When a 400 V plug is pushed into its socket, the five pins are driven backward. This part closes the back of their carrier and stops them.
- Datum: the back face of the carrier, 56 mm behind the plug's mouth. The pins' heads end level with it.
- Heads: 9.5 mm across, on a 26.5 mm circle at 72°, one toward +y. A 2.5 mm² insulated core leaves the centre of each.
- Round each head is a plastic sleeve, 12.9 mm outside at the datum and 13 mm at 3 mm in front of it.
- On the axis is a 6.2 mm post with a pilot hole, 2.5 mm at the datum and 2.25 mm at its floor, 12 mm deep, for a 2.9 mm thread-forming screw.
- The part must find its angle by itself, so that no core is pinched, and it should add to the insulation between poles.
- The housing round it is 47 mm inside.
- 20,000 a year. The surroundings are warm, and the material must not feed a fire.

The plate has to overlap each head yet let its core out. A 6 mm hole behind a 9.5 mm head leaves a ring of 1.75 mm to bear on, and the core passes freely.

The disc is 39.5 mm across, enough to cover each sleeve's end, and 3.5 mm thick, because one screw in the middle holds it while the pins push 13 mm out. A 3.2 mm hole clears that 2.9 mm screw.

Neighbouring sleeves stand about 2.6 mm apart. Five ribs, 2.2 mm wide and 3 mm deep, drop into those gaps. They set the angle before the screw goes in, and they lengthen the path between poles at the very place where the cores leave. The ribs taper by 1° so that they enter and leave the mould easily.

Flame-retardant PA6 with 30% glass resists creep under the screw. The mould is a plain open-and-shut one, parted at one face.

The model, in build123d:

```python
"""Pin plate. Screwed on behind the pins' heads; the cores pass its holes. Its ribs stand between the carrier's sleeves: they key it, and part the poles. z runs backward from the plug's mouth: the datum, the carrier's back face, is at z = 56."""

from build123d import *

CLEAR = 3.2
PIN_CIRCLE = 26.5
HEAD_END = 56
PLATE_T = 3.5
POLES = {net: 90 - 72 * k for k, net in enumerate(("PE", "L1", "L2", "L3", "N"))}

with BuildPart() as plate:
    with BuildSketch(Plane.XY.offset(HEAD_END)):
        Circle(PIN_CIRCLE / 2 + 6.5)
        Circle(CLEAR / 2, mode=Mode.SUBTRACT)
        with PolarLocations(PIN_CIRCLE / 2, 5, start_angle=POLES["PE"]):
            Circle(3, mode=Mode.SUBTRACT)
    extrude(amount=PLATE_T)
    with BuildSketch(Plane.XY.offset(HEAD_END)):
        with PolarLocations(PIN_CIRCLE / 2 - 1.5, 5, start_angle=POLES["PE"] + 36):
            Rectangle(14, 2.2)
    extrude(amount=-3, taper=1)

result = plate.part
```
